The hand-held pump unit of a therapy glove needs a closed front with three keys that can be found by touch. Datum: the centre of the front, y along its length.

- It lies in a bed of 116 × 74 mm with 13 mm corners, 0.4 mm deep inside a rim.
- Three switch stems stand at y = 0, 19 and 38 mm on the centre line. Their tips are 0.1 mm above the bed and travel 0.25 mm. The bed has a 13 mm hole round each.
- No switch may be pressed at rest.
- Five lamps of 3 mm lie 24.5 mm to the right, between y = 26 and 46. They should show when lit and vanish when dark.
- Fingers press and wipe it daily.
- 30,000 a year.

One film can be cover, keys and lamp window together. Smoked polycarbonate hides the dark lamps and lets lit ones through, so it needs no openings.

The film is 0.3 mm thick and lies 0.1 mm below the rim, which protects its edge. It measures 115.5 × 73.5 mm, a gap of 0.25 mm all round.

Each key is a dome 16 mm across, raised 0.4 mm so that a finger finds it. Its underside stands 0.3 mm clear of the stem at rest. A full press moves it 0.55 mm, a little past flat, and the hole in the bed leaves room for that.

The film is formed hot over a plate that carries the three keys, then cut out with a steel-rule die; a router would lift and fray so thin a film. Glue holds it in the bed.

The model, in CadQuery:

```python
"""Face sheet. Smoked polycarbonate film with three embossed keys. The lamps shine through it."""

import cadquery as cq

UNIT_L, UNIT_W, UNIT_R, RIM = 120, 78, 15, 2
FILM, KEY_D, KEY_RISE, KEY_Y = 0.3, 16, 0.4, (0, 19, 38)  # speed, force, power

FACE_INSET = RIM + 0.25

keys = (
    cq.Workplane("XY")
    .pushPoints([(0, y) for y in KEY_Y])
    .eachpoint(cq.Solid.makeCone(KEY_D / 2, KEY_D / 2 - KEY_RISE, KEY_RISE))
)

face = (
    cq.Workplane("XY")
    .rect(UNIT_W - 2 * FACE_INSET, UNIT_L - 2 * FACE_INSET)
    .extrude(FILM)
    .edges("|Z")
    .fillet(UNIT_R - FACE_INSET)
    .union(keys.translate((0, 0, FILM)))
    .cut(keys)
)

result = face
```
